Sixteen M16 screws of class 12.9, on a 250 mm circle, clamp a robot's shoulder reducer to its cast aluminium link arm (A356-T6). The joint passes 13,000 N m by friction, with 93 kN in each screw, and the casting's own thread would strip too easily at M16. Design the part that spreads each screw's pull into the casting. The screws reach 30 mm below the seat. There the casting has room for a blind hole up to 28 mm across and 43 mm deep, which must not be pierced, since oil lies near. Nothing may stand above the seat. Yearly need: 6,400.

With 30 mm of M16 directly in the casting, the mean shear would be 93,000/(π × 16 × 30/2) = 123 MPa, past the 95 or so at which A356-T6 yields in shear. A larger outside thread spreads the load.

I choose M24 × 1.5 outside and M16 right through, 36 mm long. With a 1 mm chamfer at each end, 34 mm bear in the aluminium: 93,000/(π × 24 × 34/2) = 73 MPa. The length also leaves room to sink the insert half a millimetre, so that the reducer rests on the casting and not on steel.

The fine pitch matters. Between the root of the outer thread and the M16 thread 3.1 mm of steel remains; coarse M24 would leave 2.2 mm.

The insert is turned, threaded and tapped from C45 bar, then faced on its second end. It has no slot or flange: it is run in on a threaded driver and held by thread lock. Blackening is enough against rust.

The part in build123d (millimetres):

```python
"""A2 thread insert. Height 0 is its upper end, 0.5 mm below the seat; heights run down into the casting."""

import math
from collections import namedtuple
from build123d import *

LEAD = 0.8
EDGE = 0.5
INSERT_M = 24
INSERT_LONG = 36
SHAFT_LEAD = 1
Reducer = namedtuple("Reducer", "flange thick spigot sunk front carrier face case_pcd case_screws case_m carrier_pcd carrier_screws carrier_m bore")
BIG = Reducer(460, 45, 353, 75, 80, 315, 90, 430, 16, 16, 250, 16, 16, 42)
CUT = Mode.SUBTRACT


def oblong(u0, u1, v0, v1, radius=0):
    return [(u0, v0, radius), (u1, v0, radius), (u1, v1, radius), (u0, v1, radius)]


def centred(wide, high, radius=0):
    return oblong(-wide / 2, wide / 2, -high / 2, high / 2, radius)


def outline(corners):
    """A sketch through corners (u, v) or (u, v, fillet radius)."""
    if sum(a[0] * b[1] - b[0] * a[1] for a, b in zip(corners, [*corners[1:], corners[0]])) < 0:
        corners = corners[::-1]
    points, turns = [Vector(c[0], c[1]) for c in corners], []
    for k, corner in enumerate(corners):
        here = points[k]
        if len(corner) < 3 or not corner[2]:
            turns.append([here])
            continue
        back, on = (points[k - 1] - here).normalized(), (points[(k + 1) % len(points)] - here).normalized()
        half = math.acos(back.dot(on)) / 2
        reach = corner[2] / math.tan(half)
        turns.append([here + back * reach, here + (back + on).normalized() * (corner[2] / math.sin(half) - corner[2]), here + on * reach])
    edges = []
    for turn, following in zip(turns, [*turns[1:], turns[0]]):
        if len(turn) > 1:
            edges.append(Edge.make_three_point_arc(*turn))
        if (turn[-1] - following[0]).length > 1e-6:
            edges.append(Edge.make_line(turn[-1], following[0]))
    return Face(Wire(edges))


def spin(plane, corners, mode=Mode.ADD):
    """Revolves a sketch of (radius, height) about the plane's normal."""
    revolve(plane * (Plane.XZ * outline(corners)), Axis(plane.origin, plane.z_dir), mode=mode)


def pilot_drill(cut):
    """Diameter, full depth and length of the point of the drill that makes or starts a hole."""
    d, depth = {"tapped": (cut.d - cut.inner, cut.depth + 2.5 * cut.inner), "reamed": (cut.d - 0.3, cut.depth + 1.5)}.get(cut.kind, (cut.d, cut.depth))
    return d, depth, d / 2 * math.tan(math.radians(90 - cut.point / 2))


def removed(cut):
    r, top, low = cut.d / 2, cut.over, -cut.depth
    if cut.kind == "flat":
        return Solid.extrude(outline(centred(cut.d, cut.inner, 10)), (0, 0, top))
    if cut.kind == "keyseat":
        return Pos(0, 0, low) * Solid.extrude(outline(centred(cut.inner, cut.d, r)), (0, 0, top - low))
    if cut.kind == "lands":
        return Compound([Rot(0, 0, angle - 4) * Solid.revolve(Plane.XZ * outline(oblong(r, r + 20, 0, top)), 8, Axis.Z) for angle in cut.inner])
    d, depth, point = pilot_drill(cut)
    if cut.kind == "facing":
        section = oblong(cut.inner / 2, r, 0, top)
    elif cut.kind in ("back_facing", "inner_facing"):
        section = oblong(cut.inner / 2, r, low - top, low)
    elif cut.kind == "bore":
        section = [(0, low), (r, low), (r, -LEAD), (r + LEAD, 0), (0, 0)]
    elif cut.kind == "mouth":
        section = [(0, 2 * low), (r + low, 2 * low), (r - low, 0), (0, 0)]
    elif cut.kind in ("opening", "spot", "deep_bore"):
        section = oblong(0, r, low, top)
    else:
        section = [(0, -depth - point), (d / 2, -depth), *([(d / 2, low), (r, low)] if d < cut.d else []), (r, top), (0, top)]
    return Solid.revolve(Plane.XZ * outline(section), 360, Axis.Z)


def machine(cuts):
    add([cut.face.location * Pos(*at) * removed(cut) for cut in cuts for at in cut.at], mode=CUT, clean=False)


Turned = namedtuple("Turned", "start outside inside grooves recesses leads", defaults=((), (), (), {}))


def turned_section(shape):
    """Half the section, up the outside and down the inside, with every outer corner chamfered."""
    def run(steps):
        ends = [shape.start, *(z for _, z in steps)]
        return [(d / 2, z) for k, (d, _) in enumerate(steps) for z in ends[k:k + 2]]
    points = run(shape.outside) + run(shape.inside or [(0, shape.outside[-1][1])])[::-1]
    section = []
    for k, point in enumerate(points):
        here = Vector(point)
        back, on = Vector(points[k - 1]) - here, Vector(points[(k + 1) % len(points)]) - here
        room = min(back.length, on.length)
        if lead := shape.leads.get((2 * point[0], point[1])):
            section += [tuple(here + way.normalized() * lead[way.X == 0])[:2] for way in (back, on)]
        elif point[0] and on.cross(back).Z > 0 and room > 1.5 * EDGE:
            section += [tuple(here + way.normalized() * (EDGE if room > 2.5 * EDGE else EDGE / 2))[:2] for way in (back, on)]
        else:
            section.append(point)
    return section


def turn(shape):
    spin(Plane.XY, turned_section(shape))
    for d, z0, z1 in shape.grooves:
        spin(Plane.XY, oblong(d / 2, d, z0, z1), CUT)
    for d, z0, z1 in shape.recesses:
        spin(Plane.XY, oblong(0, d / 2, z0, z1), CUT)


INSERT_SHAPE = Turned(0, [(INSERT_M, INSERT_LONG)], [(BIG.carrier_m, INSERT_LONG)], leads={(INSERT_M, z): (SHAFT_LEAD, SHAFT_LEAD) for z in (0, INSERT_LONG)})
shape = INSERT_SHAPE
cuts = ()

with BuildPart() as piece:
    turn(shape)
    if cuts:
        machine(cuts)

result = piece.part
```
